This block holds both key valves of a pipette pump. Datum: mouth of the upper bore on its axis; z inward, x toward the lower bore, whose mouth is at x = 21, z = 3.5.

- Per bore, a spindle travels 5.5 inward. It carries a 2 x 1 O-ring in a 2.1 mm groove, 0.3 inside the mouth at rest, and ahead of it a 2.2 mm needle. A second 2 x 1 ring sits still round the needle, 10 inside the mouth. Squeeze 10 to 20%.
- Between its rings each bore feeds a 2.5 x 4 hose toward +x; the upper hose must pass the lower valve. This port vents at rest and bleeds until nearly full travel.
- Behind the fixed rings both bores join one such hose, leaving toward -z at x = -7.8.
- Each mouth seats a 7.2 mm spring and stops a stem of 7.8 mm bore at 50 N.
- A natural acetal lid closes the rear at z = 21. In each bore two prongs of the lid, 5.1 mm across, end 10.7 inside the mouth and hold the fixed ring from behind; air passes between them.

0.2 bar air; 20,000 a year.

Two staggered barrels joined by a rear channel make one acetal moulding, which slides well against greased rings. It is black, so a laser can weld it through the natural lid.

The bores are 3.8 mm. That leaves 0.85 mm for the moving ring, squeezed 15%, and 0.8 mm round the needle, squeezed 20%. A 1 mm web with a 2.7 mm hole holds the fixed ring from the front. The mouth opens to 5 mm, so the ring at rest stands clear and the port vents. A V notch, 0.37 mm deep at its start, runs out 5.6 mm inside the mouth and gives the bleed.

Core pins from both ends meet in the web, so no parting flash lies in a ring's path. A 9.2 mm flange at each mouth takes spring and stem: 50 N on 18.7 mm² is 2.7 MPa.

The barbs crest at 3.24 mm for the 2.5 mm hose. The upper one is turned 25° to lead its hose past the lower barrel, and its slanted bore is drilled.

The part in CadQuery (millimetres):

```python
"""Valve block. The origin lies on the upper bore's axis, 24.5 outside its mouth: the brief's z = 0 is z = 24.5 here."""

import math
import cadquery as cq

DRAFT = 0.75
PITCH, STAGGER, TRAVEL = 21, 3.5, 5.5
STATIONS = [(0, 0), (PITCH, STAGGER)]
STEM_L = 19
FACE_Z = STEM_L + TRAVEL
BACK_Z = 45.5
BOX_Z = 41.5
BARREL_R = 4.2
STOP_R = 4.6
BORE_R, ROOM_R, PORT_Z, CHANNEL, LINE_X, PORT_TURNS = 1.9, 2.7, FACE_Z + 7.6, 2.4, -7.8, (25, 0)
LINE_RING = FACE_Z + 10
NEEDLE_R = 1.1
GROOVE_W = 1.3
BLEED_Z, BLEED_END, BLEED_DEEP = FACE_Z + 0.6, FACE_Z + 5.6, 0.37  # a V notch in the bore bleeds the pump to 40 to 80 mbar, and shuts as the needle opens
BARB_L = 6
BARB_R = 1.5
CREST_R = 1.62
AIR_R = 0.6
HOSE_BORE_R = 1.25


def turned(*points):
    """A round body about z from (radius, height) points."""
    return cq.Workplane("XZ").polyline(points).close().revolve(360, (0, 0, 0), (0, 1, 0))


def barb():
    """Hose barb: its tip enters the hose's bore, its crest is 1.3 times as wide."""
    return turned((0, -1), (BARB_R, -1), (BARB_R, 4.2), (CREST_R, 4.6), (HOSE_BORE_R - 0.05, BARB_L), (0, BARB_L))


def air_way(depth):
    """The drafted bore of a barb, down to this depth under its root."""
    return turned((0, -depth), (AIR_R, -depth), (AIR_R + 0.1, BARB_L), (0, BARB_L))


def notch(radius, z, depth, end):
    """A V notch of 90 degrees in a round face, so deep at z (negative: toward the axis), which runs out at end."""
    profile = cq.Workplane("XY", origin=(0, radius + depth - math.copysign(0.5, depth), z)).polygon(4, 1)
    path = cq.Vector(0, -depth, end - z).normalized() * (1.1 * (end - z))
    return cq.Workplane(obj=cq.Solid.extrudeLinear(profile.val(), [], path))


PORTS = [
    cq.Location((x, 0, z + PORT_Z), (0, 0, 1), turn)
    * cq.Location((0, 0, 0), (0, 1, 0), 90)
    * cq.Location((0, 0, BARREL_R + 0.3))
    for (x, z), turn in zip(STATIONS, PORT_TURNS)
]
LINE_PORT = cq.Location((LINE_X, 0, BOX_Z), (1, 0, 0), 180)


def channel_slot(width):
    """The channel that joins both barrels to the pipette line, drawn on the back."""
    return (
        cq.Workplane("XY", origin=(0, 0, BACK_Z))
        .center((LINE_X + PITCH) / 2, 0)
        .slot2D(PITCH - LINE_X + width, width)
    )


def valve_bore(z):
    """Vent mouth with a lead-in of 17 degrees, sealing bore with its bleed, web, gland of the line ring, and rear room."""
    f, a, b = FACE_Z + z, LINE_RING + z - GROOVE_W / 2, LINE_RING + z + GROOVE_W / 2
    bore = turned((0, f), (ROOM_R - 0.2, f), (BORE_R, f + 2), (BORE_R, a - 1), (NEEDLE_R + 0.25, a - 1), (NEEDLE_R + 0.25, a), (BORE_R, a), (BORE_R, b - 0.3), (BORE_R + 0.2, b),
                  (ROOM_R - 0.1, b), (ROOM_R, BACK_Z), (0, BACK_Z))
    return bore.union(notch(BORE_R, BLEED_Z + z, BLEED_DEEP, BLEED_END + z))


part = channel_slot(CHANNEL + 3).extrude(BOX_Z - BACK_Z, taper=DRAFT)
for x, z in STATIONS:
    part = part.union(
        cq.Workplane("XY", origin=(x, 0, BACK_Z)).circle(BARREL_R).extrude(BOX_Z - BACK_Z, taper=DRAFT)
    )
for x, z in STATIONS:
    f = FACE_Z + z  # a flange here stops the stem
    barrel = turned((0, f), (STOP_R, f), (STOP_R, f + 1.5), (BARREL_R - 0.2, f + 2.5), (BARREL_R - 0.06, BOX_Z), (0, BOX_Z))
    part = part.union(barrel.translate((x, 0, 0)))
for port in (*PORTS, LINE_PORT):
    part = part.union(cq.Workplane(obj=barb().val().moved(port)))
for port in (PORTS[1], LINE_PORT):
    part = part.cut(cq.Workplane(obj=air_way(BARREL_R).val().moved(port)))

# the slanted barb leads its hose past the lower valve, and is drilled
drill = cq.Workplane("XY", origin=(0, 0, BARB_L)).circle(AIR_R + 0.05).extrude(-(BARB_L + BARREL_R - 1))
part = part.cut(cq.Workplane(obj=drill.val().moved(PORTS[0])))

for x, z in STATIONS:
    part = part.cut(valve_bore(z).translate((x, 0, 0)))
part = part.cut(channel_slot(CHANNEL).extrude(BOX_Z + 1.4 - BACK_Z))

result = part
```
